- Protects the front end of a drone's battery pack when it is set down or knocked in the field.
- The pack's end face is 68 wide and 82 high. It has a recess 53 x 53 mm, 1 mm deep, with 12.5 mm corners, centred 44 mm above the base.
- The part sits in this recess and must stand out from the face.
- The pack weighs 1.95 kg and is handled many times a day, in sun and fertiliser mist.
- Two packs fly in each aircraft, so 240 are needed a year.

Knocks, sun and fertiliser call for a rubber that weathers well, so I take EPDM. The part is a flat square, cut from sheet by laser.

At 52 x 52 mm with 12 mm corners it has 0.5 mm of room all round in the recess. It drops in without being stretched, and adhesive holds its whole back. The recess's rim protects its edge from being peeled off by a hand or a glove.

The sheet is 2 mm thick. Half of that lies in the recess and 1 mm stands out, so the rubber meets the ground or a wall before the case does, as long as the end face lands nearly square. The rubber stops 18 mm above the pack's base, so a pack tipped more than about 4 degrees that way lands on the bare lower edge of its case. It is a guard against scuffs and light knocks. One millimetre won't save a pack that is dropped.

The model, in build123d:

```python
"""Battery bumper."""

from build123d import *

Z = Vector(0, 0, 1)
BUMPER_SIZE = (52, 52)
BUMPER_T = 2


def outline(points, plane=Plane.XY, radius=0):
    with BuildSketch(plane) as sketch:
        with BuildLine():
            Polyline(*points, close=True)
        make_face()
        if radius:
            fillet(sketch.vertices(), radius)
    return sketch.sketch


def block(xs, ys, zs, radius=0, mode=Mode.ADD):
    """A box between limits, its upright edges rounded."""
    corners = [(xs[0], ys[0]), (xs[1], ys[0]), (xs[1], ys[1]), (xs[0], ys[1])]
    extrude(outline(corners, Plane.XY.offset(min(zs)), radius), abs(zs[1] - zs[0]), dir=Z, mode=mode)


def span(width, middle=0):
    return middle - width / 2, middle + width / 2


with BuildPart() as part:
    block(span(BUMPER_SIZE[0]), span(BUMPER_SIZE[1]), (0, BUMPER_T), 12)

result = part.part
```
